- Base of an indoor delivery robot, 75 kg laden; 3,000 a year.
- Datum: the floor midway between the drive wheels; x right, y rear, z up. Sizes in mm.
- Battery 130 x 162 x 150, centred, on a 2 mm pad; a deck closes the space above at z = 211.
- On z = 32: two suspension posts at (±118, −84), each with an M8 screw and 4 mm dowels at (−10, −7.5) and (10, 7.5) from it, which set the wheels' direction; two M6 stop rods at (±118, 48).
- Two rear casters, M10 stems at (±125, 176), seats at z = 100. Each trails 20 and bears 80 N, 240 in a jolt.
- Drive wheels: 165 across, 45 wide, at x = ±170, axles at z = 82.5.
- Swinging arms fill x = 93 to 143 each side, from y = −192 to 66, above z = 76.
- M8 standoffs on z = 104 at (±60, −120) and (±118, 97).
- Also on z = 104: a servo drive, M3 threads at (±70, −213) and (±70, −143); a power board on six pressed-in M3 spacers, 4.2 mm holes at x = −75, 0 and 75, y = 110 and 210.
- Beside the battery on z = 32: two holders, M3 threads at (±77, ±45).
- Around the base: a plastic skirt in two halves, 420 x 490 outside and 3 thick. Its ribs at x = ±88 and ±112 grip the front and rear edges at z = 100 to 104. Behind each side seam a steel stay, 58 wide and 2 thick, stands in a notch in the edge at z = 28 to 32. Bumper leads pass the end edges at (76, −235) and (−76, 235).
- Keep 20 clear of the floor.

The battery decides the shape. On a flat plate at the casters' height it would reach z = 256, far through the deck. So I drop the middle: one 4 mm steel sheet, laser cut and bent four times, with its belly at z = 28 to 32 and its ends at 100 to 104. The risers stand 164 mm apart and locate the 162 mm battery end to end.

The belly runs round the wheels through 51 mm wide openings, 3 mm clear of each tyre side. The front end narrows to 176 mm between the arms, 5 mm from each, and widens again ahead of them.

At the rear riser, 260 mm wide, both casters in a jolt give 480 N x 112 mm = 54 N m. Over 260 x 4² / 6 = 693 mm³ that is 78 MPa, a third of S235's yield, even if the deck helps with nothing.

The dowel holes are reamed, since a laser-cut hole is too loose to steer by. The rear standoffs' holes start only 2.5 mm from the bend, which would pull a finished hole oval, so the laser only marks their centres, and I have them drilled to 9 mm after bending, before coating. Powder coat keeps off mop water. The power board's spacers are pressed in before it, since they need bare steel to grip; the dowel holes and all threads, the spacers' too, are plugged while it goes on, or pins and screws wouldn't enter.

The part in CadQuery (millimetres):

```python
"""Chassis."""

import math
import cadquery as cq

WIDTH, LENGTH = 420, 490
SIDE_R, FRONT_R, CORNER_R = 1500, 2600, 72  # the plan: bowed sides and ends, round corners
WALL = 3
BUMPER_LEAD_X = 76
CLEAR = {3: 3.4, 4: 4.5, 5: 5.5, 6: 6.6, 8: 9, 10: 11}  # clearance holes, ISO 273
CLINCH_HOLE = {3: 4.2, 4: 5.4}
CHASSIS_T = 4
SHEET_T = 2
WHEEL_W = 45
WHEEL_X = 170
BELLY_Z, BELLY_Y, WELL_Y = 32, 97, 82  # the chassis' dropped middle: its top face, and its half length at the sides and between the risers
BELLY_UNDER, BELLY_INSET, WHEEL_HOLE = BELLY_Z - CHASSIS_T, WALL + 0.3, (WHEEL_W + 6, 162)  # the belly runs round the wheels and backs the skirt's lower edge
NOSE_X, NOSE_BAR, TAIL_X = 88, (130, -204), 130  # the chassis' nose lies between the rockers, and widens ahead of them
CASTER_H = 100
PLATFORM_UNDER, PLATFORM_Z = CASTER_H, CASTER_H + CHASSIS_T
ROCKER_X = 118
REAR_CASTERS = [(125, 176), (-125, 176)]
PIVOT_Y = -84
DOWELS = [(-10, -7.5), (10, 7.5)]
DOWEL = (4, 12)
ROD_Y = 48
FRONT_STANDOFFS, REAR_STANDOFF_Y = [(-60, -120), (60, -120)], 97  # the rear holes are drilled after bending, since they lie close to the bend
PIVOT_POSTS, RODS, REAR_STANDOFFS = ([(ROCKER_X, y), (-ROCKER_X, y)] for y in (PIVOT_Y, ROD_Y, REAR_STANDOFF_Y))
STANDOFFS = FRONT_STANDOFFS + REAR_STANDOFFS
HOLDER_SCREWS = [(77, -45), (77, 45)]
DRIVE_AT, DRIVE_SCREWS = (0, -178), [(x, y) for x in (-70, 70) for y in (-35, 35)]
PLATFORM_INSET = 10
STAY_X = WIDTH / 2 - BELLY_INSET
STAY_W = 58
POWER_AT = (0, 160)
POWER_HOLES = [(x, y) for x in (-75, 0, 75) for y in (-50, 50)]
SIDES = (1, -1)  # right, left
FAR = 600


def about(centre, offsets):
    return [(centre[0] + u, centre[1] + v) for u, v in offsets]


def span(middle, size):
    return middle - size / 2, middle + size / 2


def box(xs=(-FAR, FAR), ys=(-FAR, FAR), zs=(-FAR, 2 * FAR)):
    size = [abs(b - a) for a, b in (xs, ys, zs)]
    return cq.Workplane("XY").box(*size, centered=False).translate((min(xs), min(ys), min(zs)))


def front_y(x, inset=0.0):
    return FRONT_R - LENGTH / 2 - math.sqrt((FRONT_R - inset) ** 2 - x ** 2)


def prism(inset, z0, z1):
    """The outline seen from above, inset from the skin: four long arcs and four corners, all tangent."""
    side, front = cq.Vector(WIDTH / 2 - SIDE_R, 0, 0), cq.Vector(0, LENGTH / 2 - FRONT_R, 0)
    gap, r1, r2 = (front - side).Length, SIDE_R - CORNER_R, FRONT_R - CORNER_R
    along, way = (r1 ** 2 - r2 ** 2 + gap ** 2) / (2 * gap), (front - side).normalized()
    corner = side + way * along + cq.Vector(-way.y, way.x, 0) * math.sqrt(r1 ** 2 - along ** 2)
    start, end = (corner + (corner - centre).normalized() * (CORNER_R - inset) for centre in (side, front))
    middle = corner + ((start + end) * 0.5 - corner).normalized() * (CORNER_R - inset)
    x, y = WIDTH / 2 - inset, LENGTH / 2 - inset
    return (
        cq.Workplane("XY", origin=(0, 0, z0))
        .moveTo(start.x, -start.y)
        .threePointArc((x, 0), (start.x, start.y))
        .threePointArc((middle.x, middle.y), (end.x, end.y))
        .threePointArc((0, y), (-end.x, end.y))
        .threePointArc((-middle.x, middle.y), (-start.x, start.y))
        .threePointArc((-x, 0), (-start.x, -start.y))
        .threePointArc((-middle.x, -middle.y), (-end.x, -end.y))
        .threePointArc((0, -y), (end.x, -end.y))
        .threePointArc((middle.x, -middle.y), (start.x, -start.y))
        .close()
        .extrude(z1 - z0)
    )


def riser(e, half):
    """The sheet bends up from the belly, and out again into the platform."""
    return (
        cq.Workplane("YZ")
        .moveTo(e * (root - t), BELLY_Z)
        .lineTo(e * (root - t), BELLY_UNDER)
        .lineTo(e * root, BELLY_UNDER)
        .tangentArcPoint((e * 2 * t, 2 * t))
        .lineTo(e * (WELL_Y + t), PLATFORM_UNDER - t)
        .tangentArcPoint((e * t, t))
        .lineTo(-e * NOSE_BAR[1], PLATFORM_UNDER)
        .lineTo(-e * NOSE_BAR[1], PLATFORM_Z)
        .lineTo(e * flat, PLATFORM_Z)
        .tangentArcPoint((-e * 2 * t, -2 * t))
        .lineTo(e * WELL_Y, BELLY_Z + t)
        .tangentArcPoint((-e * t, -t))
        .close()
        .extrude(half, both=True)
    )


POST_DOWELS = [point for post in PIVOT_POSTS for point in about(post, DOWELS)]

t = CHASSIS_T
root, flat = WELL_Y - t, WELL_Y + 2 * t

chassis = prism(BELLY_INSET, BELLY_UNDER, BELLY_Z).intersect(box(ys=(-BELLY_Y, BELLY_Y)))

# holes for the wheels, notches for the stays
wheel_holes = (
    cq.Workplane("XY", origin=(0, 0, BELLY_UNDER))
    .pushPoints([(s * WHEEL_X, 0) for s in SIDES])
    .rect(*WHEEL_HOLE)
    .extrude(t)
    .edges("|Z")
    .fillet(6)
)
chassis = chassis.cut(wheel_holes)
for s in SIDES:
    chassis = chassis.cut(box((s * (STAY_X - SHEET_T - 0.1), s * FAR), span(0, STAY_W + 1)))

for e, half in ((-1, NOSE_X), (1, TAIL_X)):
    chassis = chassis.cut(box((-half - t, half + t), (e * root, e * FAR)))
    for s in SIDES:
        chassis = chassis.cut(box((s * half, s * (half + t)), (e * (root - t), e * FAR)))
    chassis = chassis.union(riser(e, half))

for room in (box(ys=(flat + 8, FAR)), box((-NOSE_BAR[0], NOSE_BAR[0]), (-FAR, NOSE_BAR[1]))):
    chassis = chassis.union(prism(PLATFORM_INSET, PLATFORM_UNDER, PLATFORM_Z).intersect(room))

platform = cq.Workplane("XY", origin=(0, 0, PLATFORM_Z))
for d, points in (
    (CLEAR[10], REAR_CASTERS),
    (CLEAR[8], STANDOFFS),
    (3, about(DRIVE_AT, DRIVE_SCREWS)),
    (CLINCH_HOLE[3], about(POWER_AT, POWER_HOLES)),
    (8, [(e * BUMPER_LEAD_X, e * front_y(BUMPER_LEAD_X, PLATFORM_INSET - 1)) for e in SIDES]),
):
    chassis = chassis.copyWorkplane(platform).pushPoints(points).hole(d, t)

belly = cq.Workplane("XY", origin=(0, 0, BELLY_Z))
for d, points in (
    (CLEAR[6], RODS),
    (CLEAR[8], PIVOT_POSTS),
    (DOWEL[0], POST_DOWELS),
    (3, [(s * x, y) for s in SIDES for x, y in HOLDER_SCREWS]),
):
    chassis = chassis.copyWorkplane(belly).pushPoints(points).hole(d, t)

result = chassis
```
